We need the metal track of an incremental encoder: 15 equal on-off cycles a turn, plus one ring that is always in contact. It is moulded into the underside of a plastic rotor, 8.4 mm across, with its face flush.

Three contacts press on that face, each 0.4 mm wide. The common one runs at 2.6 mm radius, the two signal ones at 3.5 mm. All radii are from the rotor's axis.

A plastic hub of 2.1 mm radius stands on the same face and may cover the plate's inner edge. An aluminium spindle turns with the rotor in a slot reaching 1.55 mm radius, and the plate must not touch it. The housing wall is at 4.6 mm radius. The rotor also has click teeth every 12°, so the mould must be able to hold the plate at a definite angle.

The signal contacts carry 0.5 mA each at 5 V for 15,000 turns. Make 1,000,000 a year.

A flat blank does it all: a ring for the common contact with spokes for the other two. It is phosphor bronze strip, 0.15 mm, silver plated, pierced and blanked in one stroke so that ring and spokes stay concentric.

The ring runs from 1.9 to 3.05 mm radius. The hub laps 0.2 mm over its inner edge and helps to hold it, and 0.35 mm of plastic separates it from the spindle's slot. The common contact covers 2.4 to 2.8 mm, well inside what is left bare.

Fifteen spokes reach 3.85 mm. Their sides are radial, 12° apart, and so are the gaps', which makes on and off equally long at any radius. At their roots both are 0.64 mm wide, four times the thickness, so the punches are sturdy.

Three of the spokes, 120° apart, run on to 4.45 mm. They stick out of the rotor by 0.25 mm, and nests in the mould grip them to time the plate to the teeth. Their corners clear the housing by 0.13 mm.

The part in CadQuery (millimetres):

```python
"""Code plate."""

from math import radians, tan
import cadquery as cq

PULSES = 15
CODE_BORE_R, CODE_RING_R, SPOKE_R = 1.9, 3.05, 3.85
KEYS = 3
KEY_R = 4.45
STRIP_T = 0.15

flare = tan(radians(90 / PULSES))  # spokes and gaps are equally wide
plate = cq.Workplane("XY").circle(CODE_RING_R).extrude(STRIP_T)
for count, reach in ((PULSES, SPOKE_R), (KEYS, KEY_R)):
    spoke = (
        cq.Workplane("XY")
        .polyline([(0, 0), (reach, -reach * flare), (reach, reach * flare)])
        .close()
        .extrude(STRIP_T)
    )
    for i in range(count):
        angle = 180 / PULSES + i * 360 / count
        plate = plate.union(spoke.rotate((0, 0, 0), (0, 0, 1), angle))

plate = plate.cut(cq.Workplane("XY").circle(CODE_BORE_R).extrude(STRIP_T))

result = plate
```
